- Last gear of a walking toy's drive, and half of its overload clutch: it drives a disc, and slips when a child holds the legs.
- Datum: the disc's face on the shaft axis; z toward the disc.
- Shaft: 2.84 mm steel. The gear turns on it only while slipping.
- Disc: 8.6 mm across, from z 0 to 2.4. Six radial dogs, 0.5 high with 35 degree flanks and 0.4 wide tips, stand on its face toward −z, from 2.5 to 4.1 mm radius.
- Spring: 4.5 mm outside; presses with 7 N toward the disc, its end at z −4.6.
- Pinion: 10 teeth, module 0.5, shifted +0.3, from z −3.8 to 3, centres 11.44 mm apart. Ratio 3.6 to 1.
- The wheel beside the pinion comes within 4.9 mm of the axis, up to z −2.3.
- Housing wall at z 3.2.
- 75 rpm; slip at up to 60 mN m. 200,000 a year.

To slip, the gear must move back 0.5 mm over the dogs and return thousands of times. Acetal slides well on steel, and moulding forms teeth and clutch pockets together.

The ratio asks for 36 teeth. I shift them by −0.3 to match the pinion's +0.3. At the highest slip torque the tooth force is 60 / 9 = 6.7 N, carried on a 2 mm width.

A cup 9 mm across takes the disc, with the six pockets in its floor. The toothed ring surrounds it, from z 0.5 to 2.5, so clutch and gear share the same length of shaft. That leaves 0.7 mm to the housing for the gate's scar, and the teeth stay on the pinion when the gear moves back.

The web behind the cup is 1.5 mm thick. Fully back it reaches z −2.0, still 0.3 mm clear of the neighbouring wheel. A 5.4 mm hub gives the spring its seat, and the 3.0 mm bore runs freely on the shaft.

CAD program (CadQuery, mm):

```python
"""Output gear. It turns and slides on the round of the crankshaft; the clutch disc lies in its cup.
The disc's face, which is the brief's datum, lies at z 3.8 here."""

import math
import cadquery as cq

CORE_DRAFT = 0.6  # of the cup's wall, in degrees
FAR = 30  # reaches out past the gear
PLAY = 0.2
HIP_Y = -1.5
HIP_Z = 85
CRANK_RISE = 14
CRANK_Z = HIP_Z + CRANK_RISE
MODULE, WHEEL_TEETH, PINION_TEETH, GEAR_TEETH, SHIFT, BACKLASH = 0.5, 24, 10, 36, 0.3, 0.08
WORM_PITCH_D = 6
MOTOR_Y = 1
COMPOUND_Y = MOTOR_Y - (WORM_PITCH_D + MODULE * WHEEL_TEETH) / 2
SPUR_CENTRES = MODULE * (PINION_TEETH + GEAR_TEETH) / 2 - 0.06  # under load the bearings' play opens it
COMPOUND_Z = CRANK_Z + math.sqrt(SPUR_CENTRES ** 2 - (HIP_Y - COMPOUND_Y) ** 2)
GEAR_FACE = 4.3
GEAR_W = 2
GEAR_HUB_D, GEAR_HUB_END, GEAR_WEB = 5.4, -0.8, 1.5
CRANK_BORE = 2.8
CLUTCH_D = 8.6
CLUTCH_FACE = 3.8
DOGS, DOG_H, DOG_RAMP, DOG_IN = 6, 0.5, 35, 2.5


def polar(r, angle):
    return r * math.cos(math.radians(angle)), r * math.sin(math.radians(angle))


MESH_ANGLE = math.degrees(math.atan2(COMPOUND_Z - CRANK_Z, COMPOUND_Y - HIP_Y))


def teeth(plane, count, shift, first):
    """An involute gear's outline, 20 degrees, with a tooth at the angle first."""
    pressure, pitch = math.radians(20), MODULE * count / 2
    base, tip, root = pitch * math.cos(pressure), pitch + MODULE * (1 + shift), pitch - MODULE * (1.25 - shift)
    involute = lambda r: math.tan(a := math.acos(min(base / r, 1))) - a
    half = lambda r: math.degrees((MODULE * (math.pi / 2 + 2 * shift * math.tan(pressure)) - BACKLASH) / (2 * pitch) + involute(pitch) - involute(r))
    low = max(base, root + 0.1)
    outline = plane.moveTo(*polar(root, first - half(root)))
    for k in range(count):
        at = first + 360 * k / count
        up, down = ([polar(r, at + s * half(r)) for r in (low, (low + tip) / 2, tip)] for s in (-1, 1))
        outline = (
            outline.lineTo(*up[0])
            .threePointArc(up[1], up[2])
            .lineTo(*down[2])
            .threePointArc(down[1], down[0])
            .lineTo(*polar(root, at + half(root)))
        )
        if k < count - 1:
            outline = outline.lineTo(*polar(root, at + 360 / count - half(root)))
    return outline.close()


def dogs(grow=0.0):
    """The clutch's radial teeth. Their shallow ramps push the output gear off at about 37 mN m."""
    side, ramp = 0.2 + grow, DOG_H / math.tan(math.radians(DOG_RAMP))
    dog = (
        cq.Workplane("YZ", origin=(DOG_IN - 2 * grow, 0, CLUTCH_FACE))
        .polyline([(-side, -DOG_H - grow), (side, -DOG_H - grow), (side + ramp, 0), (-side - ramp, 0)])
        .close()
        .extrude(CLUTCH_D / 2 - DOG_IN - PLAY + 10 * grow)
    )
    return [dog.rotate((0, 0, 0), (0, 0, 1), 360 * k / DOGS) for k in range(DOGS)]


back, cup = CLUTCH_FACE - GEAR_WEB, CLUTCH_D / 2 + PLAY
rim = teeth(cq.Workplane("XY", origin=(0, 0, GEAR_FACE)), GEAR_TEETH, -SHIFT, MESH_ANGLE).extrude(GEAR_W)
hub = (
    cq.Workplane("XZ")
    .polyline([
        (0, GEAR_HUB_END),
        (GEAR_HUB_D / 2, GEAR_HUB_END),
        (GEAR_HUB_D / 2 + 0.05, back),
        (cup + 0.1, back),
        (cup + 1.3, CLUTCH_FACE - 0.2),
        (cup + 1.35, GEAR_FACE),
        (0, GEAR_FACE),
    ])
    .close()
    .revolve(360, (0, 0, 0), (0, 1, 0))
)
depth = FAR - CLUTCH_FACE
hollow = cq.Solid.makeCone(cup, cup + depth * math.tan(math.radians(CORE_DRAFT)), depth, cq.Vector(0, 0, CLUTCH_FACE))

gear = rim.union(hub).cut(cq.Workplane(obj=hollow))
for dog in dogs(0.02):
    gear = gear.cut(dog)

result = gear.faces("<Z").workplane(origin=(0, 0, 0)).hole(CRANK_BORE + PLAY)
```
